We need 400,000 a year of the upper cover for a toy quadcopter's folding arm, measured from the rotor axis, with x outward along the arm and z up from the plane where it meets the lower cover. It closes over a 7 × 16 mm motor whose axis lies in that plane, with its front face at x −8, a 3.4 mm pinion on the motor's shaft that reaches to x −3.3, a 9.4 mm gear round the rotor axis, and two 0.6 mm leads that run to a 4.05 mm pivot at (−52.7, 1.5), where only 3.1 mm of height is free; it also holds a 3 × 2.5 mm bronze bush whose 3.8 × 0.4 mm flange faces down at z 0.62 and takes 0.28 N of lift. A turning 3.6 mm hub reaches down to z 3.6, blades sweep above z 6.5, 1.2 mm screws enter from above at (−8.3, ±6), (8.7, 0) and (−47.4, 0), and a 1.2 mm peg rises at (−33, −2.6); the motor gets warm.

The cover is a thin channel with many seats, so it is moulded in ABS with walls of about 1 mm.

- **Root:** 3.0 mm high, which leaves 0.1 mm of play. A ring-shaped way round the pivot takes the leads.
- **Beam:** it rises to 4.6 mm over the motor, with bevelled edges. Two 1 mm ribs are bored to 6.91 mm, so the screws draw them tight on the 7 mm can. A third rib stops the can from behind, with 0.3 mm to spare for its length.
- **Cooling:** six slots and a 3.2 × 6 mm window open over the motor.
- **Pod:** the bush is pressed into a 2.96 mm bore, and its flange bears on a boss, so lift pushes it home. Above it, a 4.2 mm well gives the hub 0.3 mm all round. Its rim ends at 5.2 mm, below the blades.
- **Screws:** three ears and the root have plain 1.3 mm holes. The pod's top also has two windows.

The part in build123d (millimetres):

```python
"""Arm top A."""

import math
from functools import cache
from build123d import *

SIDE_WALL = 1.0
RIB = 0.9
DRAFT = 1.0
POST_DRAFT = 0.7
CHAMFER = 0.3
SMALL_CLEAR = 1.3
SMALL_HEAD_ROOM = 2.8
PIVOT_BORE = 4.15
ROOT_RADIUS = 5.9
ROOT_HALF = 3.0
SLEEVE_RADIUS = 3.0
RIM_RADIUS = 4.7
ARM_LENGTH, HINGE_OFFSET = 52.7, 1.5
HINGE = (-ARM_LENGTH, HINGE_OFFSET)
BEAM_HALF, BORE_HALF, DECK_HALF, DECK_Z = 4.6, 3.55, 2.7, 4.6
DECK_START, DECK_SLANT, DECK_RAMP = -40.7, 0.48, 1.3
LOBE_ANGLES, WIRE_ANGLES, OUTLET_ANGLES = (72, 222), (60, 203), (100, 200)
ROOT_NECK, ROOT_SHOULDER = (0, -4.2), (3, -BEAM_HALF - HINGE_OFFSET)  # from the hinge
POD_RADIUS, POD_ROOM, POD_CEILING, POD_TOP, BOSS_TOP = 7.3, 6.3, 3.05, 4.1, 5.2
POD_WINDOW_ANGLES, POD_WINDOW_RADIUS, POD_WINDOW_Z = (16, 72), 4.1, 1.9  # one on each side of the spoke to the tip's ear
EARS, EAR_DIAMETER, EAR_PAD = [(-8.3, 6.0), (-8.3, -6.0), (8.7, 0)], 3.2, 1.5
ROOT_SCREW, ROOT_SEAT_Z, ARM_PEG = (-47.4, 0), 1.4, (-33, -2.6)
VENTS, VENT_WIDTH, VENT_SPAN, VENT_END = (-15.6, -19.3, -23.0), 1.5, (1.6, 3.4), 4.4
WINDOW_X, WINDOW = -11.7, (3.2, 6.0)
MOTOR_DIAMETER = 7
MOTOR_LENGTH = 16
MOTOR_X = -8
CRADLES, CRADLE_GRIP, MOTOR_PLAY = (-9.2, -21.2), 0.09, 0.3  # the play lies between the can and the stop behind it
PINION_TIP = 1.7
CROWN_HUB_Z = -0.2
BUSH_OUTER = 3.0
BUSH_COLLAR = 0.4
BUSH_SEAT = 2.96
THRUST_PLAY = 0.02
COLLAR_Z = (-CROWN_HUB_Z, 0.6)
UPPER_BUSH_Z = COLLAR_Z[1] + THRUST_PLAY
HUB_WELL, HUB_WELL_Z = 4.2, 3.15  # the turning hub reaches down into this well


def tan(degrees):
    return math.tan(math.radians(degrees))


def polar(radius, degrees, about=(0, 0)):
    return (about[0] + radius * math.cos(math.radians(degrees)), about[1] + radius * math.sin(math.radians(degrees)))


def corners(x0, x1, y0, y1):
    return [(x0, y0), (x1, y0), (x1, y1), (x0, y1)]


def oblong(at, size):
    return corners(at[0] - size[0] / 2, at[0] + size[0] / 2, at[1] - size[1] / 2, at[1] + size[1] / 2)


def inset(points, by):
    """The polygon with each side moved inward."""
    sides = list(zip(points, points[1:] + points[:1]))
    turn = math.copysign(1, sum(a[0] * b[1] - b[0] * a[1] for a, b in sides))
    normals = [Vector(a[1] - b[1], b[0] - a[0]).normalized() * turn for a, b in sides]
    moves = [(m + n) * (by / (1 + m.dot(n))) for m, n in zip(normals[-1:] + normals, normals)]
    return [(x + move.X, y + move.Y) for (x, y), move in zip(points, moves)]


def outline(points, z, radius=0):
    wire = Wire.make_polygon([(x, y, z) for x, y in points])
    return wire.fillet_2d(radius, wire.vertices()) if radius else wire


def prism(points, z0, z1, draft=DRAFT, radius=0, plane=Plane.XY):
    """A polygon at z0 that narrows by its draft toward z1."""
    if not draft:
        return plane * Solid.extrude(Face(outline(points, z0, radius)), (0, 0, z1 - z0))
    lean = abs(z1 - z0) * tan(draft)
    return plane * Solid.make_loft([outline(points, z0, radius), outline(inset(points, lean), z1, radius and radius - lean)], ruled=True)


def post(at, diameter, z0, z1, draft=POST_DRAFT, plane=Plane.XY):
    """A round post or core pin of that diameter at z0, narrowing toward z1."""
    base, height = Plane((*at, z0), z_dir=(0, 0, z1 - z0)), abs(z1 - z0)
    if not draft:
        return plane * Solid.make_cylinder(diameter / 2, height, base)
    return plane * Solid.make_cone(diameter / 2, diameter / 2 - height * tan(draft), height, base)


def lead_in(at, diameter, z, way, size=CHAMFER):
    """The chamfer at the mouth of a bore that runs up (1) or down (-1) from z."""
    return post(at, diameter + 2 * size, z, z + way * (size + 0.1), 45)


def sector(about, r0, r1, a0, a1, z0, z1):
    """Part of a ring between two angles."""
    section = Face(Wire.make_polygon([(*polar(r, a0, about), z) for r, z in ((r0, z0), (r1, z0), (r1, z1), (r0, z1))]))
    return Solid.revolve(section, a1 - a0, Axis((*about, 0), (0, 0, 1)))


SIDEWAYS = Plane.YZ  # sketch (y, z); its depth runs along +x


def at_hinge(x, y):
    return (HINGE[0] + x, HINGE[1] + y)


def deck_plan(half, start, end):
    """The raised deck's outline: its end at the root is slanted to lie along the edge of the body's cover when the arm is folded."""
    return [(start - half * DECK_SLANT, -half), (end, -half), (end, half), (start + half * DECK_SLANT, half)]


@cache
def arm_room():
    """The hollow of an arm half, drawn upward: beam, wire way round the pivot, and the seats of the motor."""
    motor_back = MOTOR_X - MOTOR_LENGTH - MOTOR_PLAY
    ridge = ROOT_HALF - SIDE_WALL
    with BuildPart() as room:
        add(prism(corners(ROOT_SCREW[0] + 2.3, MOTOR_X, -BORE_HALF, BORE_HALF), 0, ridge))
        add(Solid.make_loft([outline(deck_plan(BORE_HALF - 0.04, DECK_START - 0.6, MOTOR_X), ridge), outline(deck_plan(BORE_HALF - 0.05, DECK_START - 0.3, MOTOR_X), ridge + 0.5),
                             outline(deck_plan(DECK_HALF - 0.45, DECK_START + 0.7, MOTOR_X), BORE_HALF)], ruled=True))
        add(prism([at_hinge(*polar(SLEEVE_RADIUS + 0.1, 60)), at_hinge(3.3, 0.7), at_hinge(8.5, 0.7), at_hinge(8.5, 2), at_hinge(3.8, 2), at_hinge(*polar(RIM_RADIUS - 0.1, 70))], 0, ridge, 0))
        add(sector(HINGE, SLEEVE_RADIUS, RIM_RADIUS, *WIRE_ANGLES, 0, ridge))
        # cradles, which the screws draw tight on the can, and the stop behind the motor
        for x, diameter in (*((x, MOTOR_DIAMETER - CRADLE_GRIP) for x in CRADLES), (motor_back - 0.5, MOTOR_DIAMETER - 2)):
            add(prism(oblong((x, 0), (1, 2 * BEAM_HALF)), 0, DECK_Z, 0) - post((0, 0), diameter, x - 1, x + 1, 0, SIDEWAYS), mode=Mode.SUBTRACT)
        add(post(ARM_PEG, 3.4, DECK_Z, 0), mode=Mode.SUBTRACT)
        add(post((0, 0), 2 * PINION_TIP + 0.8, MOTOR_X - 0.5, -POD_ROOM + 1, 0, SIDEWAYS))
    return room.part


@cache
def arm_half():
    """What the upper and the lower half share, drawn upward."""
    first, last = LOBE_ANGLES
    with BuildPart() as half:
        with BuildSketch():
            with BuildLine():
                ThreePointArc(*(polar(ROOT_RADIUS, a, HINGE) for a in (first, 150, last)))
                Polyline(polar(ROOT_RADIUS, last, HINGE), at_hinge(*ROOT_NECK), at_hinge(*ROOT_SHOULDER), (-4, -BEAM_HALF), (-4, BEAM_HALF),
                         (HINGE[0] + 4.4, BEAM_HALF), polar(ROOT_RADIUS, first, HINGE))
            make_face()
        extrude(amount=ROOT_HALF, taper=DRAFT / 2)
        edge = BEAM_HALF - ROOT_HALF * tan(DRAFT / 2)
        add(Solid.make_loft([outline(deck_plan(edge, DECK_START - DECK_RAMP, -4), ROOT_HALF), outline(deck_plan(DECK_HALF, DECK_START, -5.2), DECK_Z)], ruled=True))
        with BuildSketch(Plane.XY.offset(ROOT_HALF + 2)):
            with Locations([(x, side * sum(VENT_SPAN) / 2) for x in VENTS for side in (1, -1)]):
                RectangleRounded(VENT_WIDTH, VENT_SPAN[1] - VENT_SPAN[0], 0.5)
        extrude(amount=-3.5, mode=Mode.SUBTRACT)
        with BuildSketch(Plane.XY.offset(ROOT_HALF + 2)):  # each vent runs on down the bevel, to a ledge
            with Locations([(x, side * (VENT_SPAN[0] + 1 + VENT_END) / 2) for x in VENTS for side in (1, -1)]):
                RectangleRounded(VENT_WIDTH, VENT_END - VENT_SPAN[0] - 1, 0.3)
        extrude(amount=-1.9, mode=Mode.SUBTRACT)
        add([post(HINGE, PIVOT_BORE, 0, ROOT_HALF, 0), lead_in(HINGE, PIVOT_BORE, ROOT_HALF, -1)], mode=Mode.SUBTRACT)
    return half.part


def ears(height):
    """The three screw ears of a pod, each tied to its wall."""
    with BuildSketch() as plan:
        for x, y in EARS:
            root = (x + 2, y * 0.6) if y else (POD_RADIUS - 0.5, 0)
            SlotCenterPoint(((x + root[0]) / 2, (y + root[1]) / 2), (x, y), EAR_DIAMETER)
    return [Solid.extrude_taper(face, face.normal_at() * height, DRAFT) for face in (f if f.normal_at().Z > 0 else -f for f in plan.sketch.faces())]


def wire_outlet():
    return sector(HINGE, RIM_RADIUS - 0.5, ROOT_RADIUS + 0.5, *OUTLET_ANGLES, 0, ROOT_HALF - SIDE_WALL)


@cache
def make_arm_top_a():
    collar, boss, seat = HUB_WELL / 2 + RIB, BUSH_OUTER / 2 + SIDE_WALL, UPPER_BUSH_Z + BUSH_COLLAR
    first, last = POD_WINDOW_ANGLES
    with BuildPart() as top:
        add(arm_half())
        with BuildSketch(Plane.XZ):
            Polygon((0, 0), (POD_RADIUS, 0), (POD_RADIUS - 0.05, POD_CEILING), (POD_RADIUS - 1, POD_TOP), (collar + 0.6, POD_TOP), (collar, BOSS_TOP), (0, BOSS_TOP), align=None)
        revolve(axis=Axis.Z)
        add(ears(EAR_PAD))
        add([arm_room(), wire_outlet(), post((0, 0), 2 * POD_ROOM, 0, POD_CEILING, DRAFT)], mode=Mode.SUBTRACT)
        with BuildSketch(Plane.XZ):  # the upper bush's boss
            Polygon((0, seat), (boss, seat), (boss + 0.7, POD_CEILING + 0.2), (0, POD_CEILING + 0.2), align=None)
        revolve(axis=Axis.Z)
        add([sector((0, 0), POD_WINDOW_RADIUS, POD_RADIUS + 1, *angles, POD_WINDOW_Z, BOSS_TOP) for angles in ((first, last), (-last, -first))], mode=Mode.SUBTRACT)
        add(prism(oblong((WINDOW_X, 0), WINDOW), 2, BOSS_TOP, 0, 0.3), mode=Mode.SUBTRACT)
        add([post(at, SMALL_CLEAR, 0, BOSS_TOP, 0) for at in (*EARS, ROOT_SCREW)], mode=Mode.SUBTRACT)
        add([post(ROOT_SCREW, SMALL_HEAD_ROOM, ROOT_SEAT_Z, DECK_Z, 0), post(ARM_PEG, 1.35, 0, 2.2, 0)], mode=Mode.SUBTRACT)
        add([post((0, 0), BUSH_SEAT, 0, BOSS_TOP, 0), lead_in((0, 0), BUSH_SEAT, seat, 1, 0.15), post((0, 0), HUB_WELL, BOSS_TOP, HUB_WELL_Z, DRAFT)], mode=Mode.SUBTRACT)
    return top.part


result = make_arm_top_a()
```
